The mast leads disinfectant mist from a tank's lid up to a spray head, and must come off by hand for service. 300 a year.

Zero is the ledge it stands on, in a socket with a 75.5 mm bore and a 67.8 mm throat below. The socket ends at 52 mm, with an O-ring 75 x 2.5 at 42 mm. A 5 mm pin points inwards at 14 mm and reaches to 35 mm from the axis.

The spray head rests on the mast's upper end at 505 mm. Its plug, 68.2 mm across with a small fillet at its root, hangs 25 mm into the mast. Its collar grips the outside with a second O-ring, 5 mm below the end.

Condensate must run back freely. A 200 N shove may come at 454 mm.

Standard PVC pipe, 75 x 3.6 mm, fits the O-rings as it comes, resists the mist and has the same 67.8 mm bore as the throat, so condensate meets no step at the foot. It is cut to 505 mm.

The shove bends it most where the socket ends, 402 mm below: 200 × 402/13,760 = 5.8 MPa, little for PVC.

For removal by hand, a slot 6 mm wide is milled into the foot. It rises to the pin's height, 14 mm, then runs 11 mm sideways. Push down, turn by about 18°, and the pin keeps the mast from lifting.

The top is bored to 68.5 mm, 28 mm deep, so the plug goes in with 0.3 mm of play and doesn't touch bottom. Chamfers of 1 mm outside lead both ends through their O-rings; one inside the top clears the plug's fillet.

The slot passes the socket's O-ring whenever the mast goes in or comes out, and sharp edges could nick the ring. They are rounded by 0.5 mm on the outside, and the corner at the slot's bend by 1 mm, so that the rounding follows it without a break. The pin still reaches 2 mm deeper into the wall than the rounding.

CAD program (CadQuery, mm):

```python
"""Mast. Pushed into its socket and turned, it locks on the socket's pin."""

import cadquery as cq

MAST_D, MAST_WALL, MAST_Z = 75, 3.6, 746  # PVC pipe 75 x 3.6
SEAL_LEAD = 1
BAYONET_Z, BAYONET_W, BAYONET_HALF = 14, 6, 5.5  # slot in the mast's foot end: its height, its width, and half its way round
BAYONET_EDGE, BAYONET_CORNER = 0.5, 1  # radii of the slot's outside edges, which pass the socket's O-ring, and of the corner at its bend
MAST_SEAT, MAST_SEAT_L = 68.5, 28  # bored in the top end
HEAD_Z = 1241
HEAD_SEAT = 10
MAST_L = HEAD_Z + HEAD_SEAT - MAST_Z

mast = (
    cq.Workplane("XY")
    .circle(MAST_D / 2)
    .extrude(MAST_L)
    .edges("%CIRCLE")
    .chamfer(SEAL_LEAD)
    .faces(">Z")
    .workplane()
    .cboreHole(MAST_D - 2 * MAST_WALL, MAST_SEAT, MAST_SEAT_L)
    .faces(">Z")
    .edges(cq.selectors.RadiusNthSelector(0))
    .chamfer(SEAL_LEAD)  # clears the fillet of the head's plug
)

left, right = -BAYONET_HALF - BAYONET_W / 2, -BAYONET_HALF + BAYONET_W / 2
low, high = BAYONET_Z - BAYONET_W / 2, BAYONET_Z + BAYONET_W / 2
slot = (
    cq.Workplane("XZ")
    .moveTo(left, -BAYONET_W)
    .lineTo(left, BAYONET_Z)
    .tangentArcPoint((-BAYONET_HALF, high), relative=False)
    .lineTo(BAYONET_HALF, high)
    .tangentArcPoint((BAYONET_HALF, low), relative=False)
    .lineTo(right + BAYONET_CORNER, low)
    .tangentArcPoint((right, low - BAYONET_CORNER), relative=False)
    .lineTo(right, -BAYONET_W)
    .close()
    .extrude(-MAST_D)
)
mast = mast.cut(slot)

outside = mast.faces("%CYLINDER").sort(lambda f: f.Area())[-1]
mast = (
    outside.edges()
    .filter(lambda e: 2 * SEAL_LEAD < e.Center().z < BAYONET_Z + BAYONET_W)  # only the slot's edges
    .fillet(BAYONET_EDGE)
)

result = mast
```
